A robot vacuum's dust bin has a hinged lid that must close airtight against under 2 kPa. Design the seal, which stays in the lid.

The lid's downward skirt surrounds it. The skirt's inner face, seen from above with the origin at the robot's centre and y forward, runs through (-62.5, -54.3), (43.1, -54.3), (43.1, -74.9), (85.7, -74.9), (113.4, -99.6), (113.4, -110.7), then round an arc of radius 158.5 to (-113.4, -110.7), (-113.4, -99.6) and back. At the rear a notch between x ±22.6 cuts in to y -138.1.

Inside the skirt the lid has a flat seat 2 mm wide. The bin's rib, 0.9 mm wide, starts 0.2 mm in from the skirt and stops 1.45 mm below the seat. A light plastic catch holds the lid, so keep the total closing force under 4 N. Dust, daily opening, 50,000 a year.

The seam is nearly 600 mm long and a light catch must hold it, so the foam has to be very soft: polyurethane with about 5 kPa at 25 % squeeze. One closed ring, die-cut from sheet, has no joint that could leak.

I take 2 mm sheet. The rib stops 1.45 mm below the seat and presses in 0.55 mm, or 27 %. Only the rib's 0.9 mm width bears, so the force is about 590 x 0.9 x 0.005 = 2.7 N, within the limit.

The outer edge follows the skirt 0.1 mm inside it, which locates the ring while it is bonded. The band is about 3 mm wide. It covers the rib with some 2 mm to spare on the dust side, and overhangs the seat's inner edge by about 1 mm.

The part in OpenSCAD (millimetres):

```openscad
// Lid gasket.

$fn = 360;

DRAFT = 0.6;
SLOPE = tan(DRAFT);
RADIUS = 160;
BIN_R = 159.8;
BIN_X = 114.7;
BIN_Y = -53;
BIN_FRONT_X = 63;
BIN_CORNER_Y = -99;
BIN_PART = 12.7;
SEAM_Z = 49.5;
NICHE_X = 21.5;
NICHE_Y = -139.2;
LID_SKIRT = 0.9;
LID_GASKET_T = 2;
LID_GASKET_W = 3;
PUMP_NICHE_X = 44;
PUMP_NICHE_Y = -74;

module rect(x0, x1, y0, y1) {
    translate([x0, y0]) square([x1 - x0, y1 - y0]);
}

module bin_plan(inset = 0) {
    intersection() {
        offset(delta = -inset)
            polygon([
                [BIN_FRONT_X, BIN_Y], [BIN_X, BIN_CORNER_Y], [BIN_X, -2 * RADIUS],
                [-BIN_X, -2 * RADIUS], [-BIN_X, BIN_CORNER_Y], [-BIN_FRONT_X, BIN_Y]
            ]);
        circle(BIN_R - inset);
    }
}

function bin_inset(z) = (z - BIN_PART) * SLOPE;

module latch_niche(more = 0) {
    rect(-NICHE_X - more, NICHE_X + more, -2 * RADIUS, NICHE_Y + more);
}

module pump_niche(more = 0) {
    rect(PUMP_NICHE_X - more, RADIUS, PUMP_NICHE_Y - more, 0);
}

// The dust room's rim, which passes inside the latch's niche and the pump's.
module rim_plan(inset = 0) {
    difference() {
        bin_plan(bin_inset(SEAM_Z) + inset);
        latch_niche(inset + 0.2);
        pump_niche(inset);
    }
}

module lid_gasket_plan() {
    difference() {
        rim_plan(LID_SKIRT + 0.1);
        rim_plan(LID_SKIRT + 0.15 + LID_GASKET_W);
    }
}

linear_extrude(LID_GASKET_T) lid_gasket_plan();
```
